Two of these go into every tray-carrying robot, so 400 a year. The part is the short link in the shoulder, between the plate that bolts to the body and the steel tube that runs down inside the arm. All joints are welded.

Work from the plate's outer face, with your axis square to it. The arm's tube has a 22 mm outside diameter. It comes up from below at a right angle, its centre line 69.5 mm from the plate, and ends 15 mm below your axis.

When someone leans on the tray, the tube brings in 95 N m about your axis and 175 N downward. The plate must receive both. A plastic arm shell hides everything, so looks don't matter, but the part has to be square enough to set the arm's position in a welding jig.

The lean arrives as a twist about the link's own axis, which calls for a closed section. The arm's tube stops 15 mm below the axis, so a 30 mm square tube puts a flat face exactly there, and the round tube needs only a straight cut.

The wall is 3 mm and the corners have a 4 mm radius. That leaves 22 mm of flat, the full width of the arm's tube. The tube's edges therefore stand beside the side walls, and the twist enters those and doesn't dent the face. In the section it makes 95,000 / (2 × 27² × 3) = 22 MPa, which suits plain S235.

The length is 82 mm. The arm's tube reaches 80.5 mm from the plate, so its whole end lands on the face. Both ends are sawn square, and there is no other work on it before welding.

The part in build123d (millimetres):

```python
"""Shoulder stub."""

from build123d import *

BODY_Y = 30  # axis of waist, mast and neck, and the seam between the torso's halves
SHOULDER = (225, BODY_Y, 1196)  # middle of the armhole
ARM_LEAN, ARM_SPREAD, ARM_LENGTH, ARMHOLE_X = 16, 9, 340, -52
CUFF_X = 4
CUFF_FRONT = 62
FOREARM_RISE = 35
FOREARM_TOE_IN = 8
FLANGE = 6
TUBE = 30
STUB_PAST = 13
STUB_WALL, STUB_CORNER = 3, 4


def arm_place(side):
    return Pos(side * SHOULDER[0], *SHOULDER[1:]) * Rot(0, side * ARM_SPREAD, 0) * Rot(-ARM_LEAN, 0, 0) * Pos(side * (FLANGE - ARMHOLE_X), 0, -ARM_LENGTH)


def forearm_place(side):
    """On the cuff's face: z level and forward, y up."""
    return Pos((arm_place(side) * Pos(side * CUFF_X, -CUFF_FRONT, 0)).position) * Rot(0, 0, -side * FOREARM_TOE_IN) * Rot(90, 0, 0)


def way(place, direction=(0, 0, 1)):
    return (place * Pos(direction)).position - place.position


ROOT = Rot(-FOREARM_RISE, 0, 0)  # z along the forearm, in the forearm's frame
CUFF_FACE = arm_place(1).inverse() * forearm_place(1) * ROOT  # the same, in the arm's frame
ELBOW_RUN = CUFF_FRONT / -way(CUFF_FACE).Y
CORE_CORNER = CUFF_FACE.position - way(CUFF_FACE) * ELBOW_RUN  # where the two steel cores meet
STUB_LENGTH = round(CORE_CORNER.X + STUB_PAST - ARMHOLE_X)
length = STUB_LENGTH
wall = STUB_WALL
corner = STUB_CORNER

with BuildPart() as tube:
    with BuildSketch():
        RectangleRounded(TUBE, TUBE, corner)
        RectangleRounded(TUBE - 2 * wall, TUBE - 2 * wall, corner - wall, mode=Mode.SUBTRACT)
    extrude(amount=length)

result = tube.part
```
